- Carries a drone's aerials at the tail, where they get knocked on landing.
- Datum: midway between two upright posts, on the lower deck's face; y points backward; mm.
- Posts: 5 mm across, at x = ±11, between decks 28 apart. The base slides on from above before the upper deck is fitted.
- The decks end 4 mm behind the posts, and 7 mm at their outer corners.
- An SMA bulkhead socket needs a 6.5 mm hole facing backward.
- A T-shaped receiver aerial, 3 or 5 mm thick, lies crosswise behind the decks.
- No screws or glue of its own. 3,000 a year.

Aerials at the tail will be hit, so the base should bend and come back. TPU does that, and the posts and decks hold the base without fasteners.

Two sleeves, 9 mm outside at the height of the eyes and 8.2 mm at the top, are bored 5 mm to match the posts, with no draft, so they bear over their full length. They fill the 28 mm between the decks, which keeps the base from riding up; 5 mm on 5 mm gives no sure squeeze, and none is needed. A wall joins them and carries the SMA hole 17 mm up. It is 3 mm thick at the height of the eyes and, with the draft, 2.6 mm at the hole.

Two prongs, 5 mm thick, reach backward below the socket. Each has two eyes, a 5 mm one at y = 22.5 and a 3 mm one at y = 29, so either aerial size threads across both prongs. The nearer eye's outside starts 11 mm behind the decks' corners. There is 2 mm of material round each eye.

The mould parts at the height of the eyes. One slide carries the pins for both prongs, another the pin for the socket.

CAD program (build123d, mm):

```python
"""Antenna base. Stands on the bottom plate, midway between the tail standoffs; the eyes in its prongs hold a T aerial of either size."""

import math
from build123d import *

draft_angle = 1
gap = 28
tail_post = (11, 135)
long_post_d = 5
sock_d, base_wall, sma_hole, sma_z = 9, 3, 6.5, 17  # SMA bulkhead socket
prong_x, prong_w, prong_z, prong_h = 12.5, 5, 5, 6
eyes, eye_wall = [(22.5, 5), (29, 3)], 2  # place along the prong, bore


def polar(r, angle, centre=(0, 0)):
    return centre[0] + r * math.cos(math.radians(angle)), centre[1] + r * math.sin(math.radians(angle))


def both_sides(*points):
    return [(side * x, y) for x, y in points for side in (1, -1)]


def teardrop(a, ra, b, rb):
    """Two circles and their outer tangents."""
    heading = math.degrees(math.atan2(b[1] - a[1], b[0] - a[0]))
    spread = math.degrees(math.acos((ra - rb) / math.dist(a, b)))
    with BuildSketch(mode=Mode.PRIVATE) as shape:
        with BuildLine():
            big = ThreePointArc(polar(ra, heading + spread, a), polar(ra, heading + 180, a), polar(ra, heading - spread, a))
            small = ThreePointArc(polar(rb, heading - spread, b), polar(rb, heading, b), polar(rb, heading + spread, b))
            Line(big @ 1, small @ 0)
            Line(small @ 1, big @ 0)
        make_face()
    return shape.sketch.face()


def drafted(face, height, angle=draft_angle):
    """The face raised along z by height, its sides leaning in by angle (out, if that is negative)."""
    with BuildPart(mode=Mode.PRIVATE) as body:
        extrude(face, abs(height), dir=(0, 0, math.copysign(1, height)))
        sides = [f for f in body.faces() if abs(f.normal_at().Z) < 0.5]
        draft(sides, Plane(face.center(), z_dir=(0, 0, math.copysign(1, height))), angle)
    return body.part


post_x = tail_post[0]
(near, near_d), (far, far_d) = eyes
with BuildSketch() as plan:
    with Locations(*both_sides((post_x, 0))):
        Circle(sock_d / 2)
    with Locations((0, base_wall / 2)):
        Rectangle(2 * post_x, base_wall)
with BuildPart() as base:
    for end in (0, gap):
        add(drafted(Pos(0, 0, prong_z) * plan.face(), end - prong_z))
    with BuildSketch(Plane.YZ.offset(prong_x - prong_w / 2)):
        with Locations((near / 2 + 1, prong_z)):
            Rectangle(near - 2, prong_h)
        add(teardrop((near, prong_z), near_d / 2 + eye_wall, (far, prong_z), far_d / 2 + eye_wall))
        for y, d in eyes:
            with Locations((y, prong_z)):
                Circle(d / 2, mode=Mode.SUBTRACT)
    mirror(extrude(amount=prong_w), about=Plane.YZ)
    with Locations(*both_sides((post_x, 0))):
        Cylinder(long_post_d / 2, 3 * gap, mode=Mode.SUBTRACT)  # no draft, so that the sleeves bear on the posts over their full length
    with Locations(Plane.XZ * Location((0, sma_z))):
        Cylinder(sma_hole / 2, 3 * base_wall, mode=Mode.SUBTRACT)

result = base.part
```
